- Sliding rod that carries a suction cup and leads its vacuum. Stroke 35 mm, once every ten seconds.
- Datum: top face of the upper guide, rod fully down. All depths are below it.
- Upper guide: bore 14 mm down to 17 mm, then a 30 degree cone that opens to 16 mm at 19 mm. The cone ends the upward stroke.
- Spring: 19.4 mm outside, 16.4 inside, between 19 and 87 mm.
- Lower guide: bore 20 mm, from 91 to 113 mm.
- Top, at the datum: a nut with a G1/8 thread and a 10.6 mm O-ring bore; 16 mm of height free inside.
- Bottom, at 173 mm: a G1/4 stud, 12 mm long, with an 11 x 2 O-ring.
- The top joint needs 5 N m and the bottom one 8 N m, with no grip on the sliding faces.
- Load: 50 N down, 30 N sideways 59 mm below the lower end.
- 60 a year.

Wear and mass matter more than strength: the side load makes only about 12 MPa in the 16 mm part. So the rod is aluminium, 7075-T6, turned and hard anodised.

It steps down from 19.88 mm in the lower guide to 16 mm inside the spring and 13.88 mm in the upper guide. The first shoulder seats the spring and the 16 mm step centres it. A 30 degree cone at the next step leads the coils on and meets the guide's cone after 35 mm. The 0.12 mm of play leaves room for the coating.

Vacuum runs through the middle, so no seal slides. An 11.8 mm bore goes 116 mm up from the G1/4 port and saves weight; above it the way is 6.1 mm.

A spanner would spoil the sliding faces, so the top stud has an 8 mm deep socket for a 6 mm key, broached in the air way. The stud is 14 mm long, inside the 16 mm allowed, and holds its O-ring in the thread relief.

The model, in CadQuery:

```python
"""Stem rod, upright along Z. The brief's datum lies at z = 73, so a depth in the brief is 73 - z."""

from math import cos, radians, tan
import cadquery as cq

BREAK = 0.3  # lead-in chamfer of small bores
POINT = 118  # drill point angle
G18, G14 = (9.73, 0.907, 8.8), (13.16, 1.337, 11.8)
STUD_L = {G18: 14, G14: 12}  # the rod's own, and ISO 1179-2
RELIEF_D = {G18: 8.2, G14: 11.2}
RELIEF_L = {G18: 2, G14: 2.7}
GLAND_D = {G18: 10.6, G14: 14.4}
GLAND_ANGLE, GLAND_LEAD = 20, {G18: 1.3, G14: 1.6}  # after ISO 3601-2: mouths of 11.5 and 15.6 take fitted rings of 11.2 and 15.2
GLAND_L = {thread: GLAND_LEAD[thread] + RELIEF_L[thread] for thread in GLAND_D}
PILOT_D = {thread: d - 0.2 for thread, d in GLAND_D.items()}
PORT_TAP = {G18: 8.5, G14: 14.5}  # depth of full thread
KEY_AF, KEY_PILOT = 6.05, 6.1  # a socket for a 6 mm hexagon key, ISO 2936, broached in an air way
HOUSING_TOP = 68
TOP_BUSH_L = 18
RECESS_L = 4
RECESS_Z = HOUSING_TOP - TOP_BUSH_L + RECESS_L  # its floor
COLLAR_H = 5
ROD_D, ROD_END = 20, -100
ROD_PLAY = 0.12  # hard anodising takes up 0.025 of it, and pressing the bushes in up to 0.04
STROKE = 35
SEAT_Z = -14  # the spring's seat on the rod
STEP_D, STEM_D = 16, 14  # the rod inside the spring and in the upper bush
STEP_ANGLE = 30  # the cone between them leads the coils on, and ends the stroke in a like cone of the upper bush
STEP_Z = RECESS_Z - STROKE
ROD_BORE_L = 116
ROD_TOP = HOUSING_TOP + COLLAR_H
ROD_KEY_L = 8  # the key's socket in the top stud, which holds the rod while nut and adapter are turned


def point_l(d):
    """Length of a twist drill's point."""
    return d / 2 / tan(radians(POINT / 2))


def step_l(d):
    """Length of the stop cone, from the rod's step down to that diameter."""
    return (STEP_D - d) / 2 / tan(radians(STEP_ANGLE))


def gland_mouth(thread):
    return GLAND_D[thread] + 2 * GLAND_LEAD[thread] * tan(radians(GLAND_ANGLE))


def revolved(*outline):
    """A solid of revolution about Z from (radius, z) corners."""
    return cq.Workplane("XZ").polyline(outline).close().revolve(360, (0, 0), (0, 1))


def port(thread, length, depth):
    """A pipe thread behind an O-ring gland, running up from z = 0."""
    r, core, bore = thread[0] / 2, thread[2], GLAND_D[thread] / 2
    return revolved(
        (0, 0),
        (gland_mouth(thread) / 2, 0),
        (bore, GLAND_LEAD[thread]),
        (bore, GLAND_L[thread]),
        (r, GLAND_L[thread]),
        (r, length),
        (core / 2, length),
        (core / 2, depth),
        (0, depth + point_l(core)),
    )


def stud(thread):
    """A male pipe thread, with a pilot at its shoulder and the relief that holds its O-ring between them."""
    r, relief, pilot = thread[0] / 2, RELIEF_D[thread] / 2, PILOT_D[thread] / 2
    lead, start, length = GLAND_LEAD[thread], GLAND_L[thread], STUD_L[thread]
    return revolved(
        (0, 0),
        (pilot, 0),
        (pilot, lead),
        (relief, lead),
        (relief, start),
        (r, start),
        (r, length - r + relief),
        (relief, length),
        (0, length),
    )


rod_r, stem_r = (ROD_D - ROD_PLAY) / 2, (STEM_D - ROD_PLAY) / 2

rod = (
    revolved(
        (0, ROD_END),
        (rod_r - BREAK, ROD_END),
        (rod_r, ROD_END + BREAK),
        (rod_r, SEAT_Z - BREAK),
        (rod_r - BREAK, SEAT_Z),
        (STEP_D / 2, SEAT_Z),
        (STEP_D / 2, STEP_Z),
        (stem_r, STEP_Z + step_l(2 * stem_r)),
        (stem_r, ROD_TOP - BREAK),
        (stem_r - BREAK, ROD_TOP),
        (0, ROD_TOP),
    )
    .union(stud(G18).translate((0, 0, ROD_TOP)))
    .cut(port(G14, PORT_TAP[G14], ROD_BORE_L).translate((0, 0, ROD_END)))
    .faces(">Z").workplane()
    .hole(KEY_PILOT)
    .faces(">Z").workplane()
    .polygon(6, KEY_AF / cos(radians(30)))
    .cutBlind(-ROD_KEY_L)
)

result = rod
```
